A camera head turns endlessly on a robot's column. A slip ring under it passes the leads, and this part makes the slip ring's rotor follow the head.

From the slip ring's top face, upward:
- Rotor stub: 5.8 mm diameter, 9 mm high, with a flat on one side from 1 mm up. Two 2.7 mm leads come out of its end.
- The leads carry plugs up to 12 mm wide, which can't be removed.
- Surrounding spindle: 16 mm bore, standing still.
- On the head: a fork of 1.5 mm sheet with a slot 9.4 mm wide, its underside at 66 mm. It must drive without forcing the rotor sideways.
- The leads bend away to one side at the fork.
- Torque: slip ring friction only, under 0.05 N m.
- 100 a year.

The plugs settle the shape. They can't pass through a bore that fits the rotor's stub, so the leads must enter from the side. A slit 4.5 mm wide runs the whole length; the 2.7 mm leads are laid in through it, one after the other, and bend out of it at the top. The slit is 1.8 mm wider than a lead, so if left open it would let a lead slip out and chafe on the still spindle. Once the leads are in, and before the tube enters the spindle, it is therefore wrapped in two layers of 0.06 mm polyimide tape, from 10 mm above the slip ring to 65 mm, where the spindle ends. Above the tape the slit stays open for the leads to bend out.

The tube is 12 mm outside, 2 mm clear of the spindle all round, and 1.9 mm over the tape. Its 6 mm bore fits the stub and holds both leads side by side. It is 69 mm long, starts 1 mm above the slip ring and reaches through the fork.

Two flats, 9 mm apart, are milled on the top 7 mm. In the 9.4 mm slot they have 0.2 mm on each side, so the fork turns the tube without pulling on the rotor. An M3 set screw opposite the slit presses on the stub's flat.

Drawn aluminium tube is sawn to length, so only slit, flats and one thread are machined.

CAD program (CadQuery, mm):

```python
"""Drive tube. z starts at the floor under the robot; the slip ring's top face lies at RING_TOP, 1094."""

import cadquery as cq

COLUMN_TOP = 1046
TONGUE_Z = 1160
RING_TOP = COLUMN_TOP + 48
TUBE_D, TUBE_BORE, TUBE_SLIT, TUBE_FLATS, TUBE_FLAT_L, TUBE_Z, TUBE_SET_Z = 12, 6, 4.5, 9, 7, (RING_TOP + 1, TONGUE_Z + 4), RING_TOP + 6  # its drive tube


def make_drive_tube():
    """Turns the slip ring's rotor. The leads are laid in through the slit with their plugs on, and bend out through it at the top.

    Tape round the tube, from 10 to 65 above the slip ring, keeps them in; it is not drawn.
    """
    length = TUBE_Z[1] - TUBE_Z[0]
    bottom = cq.Workplane("XY", origin=(0, 0, TUBE_Z[0]))
    tube = bottom.circle(TUBE_D / 2).circle(TUBE_BORE / 2).extrude(length)
    slit = bottom.center(0, -TUBE_D / 2).rect(TUBE_SLIT, TUBE_D).extrude(length)
    x = (TUBE_FLATS + TUBE_D) / 2
    flats = (
        cq.Workplane("XY", origin=(0, 0, TUBE_Z[1]))
        .pushPoints([(x, 0), (-x, 0)])
        .rect(TUBE_D, 2 * TUBE_D)
        .extrude(-TUBE_FLAT_L)
    )
    set_hole = cq.Workplane("XZ", origin=(0, 0, TUBE_SET_Z)).circle(3 / 2).extrude(-TUBE_D / 2)
    return tube.cut(slit).cut(flats).cut(set_hole)


result = make_drive_tube()
```
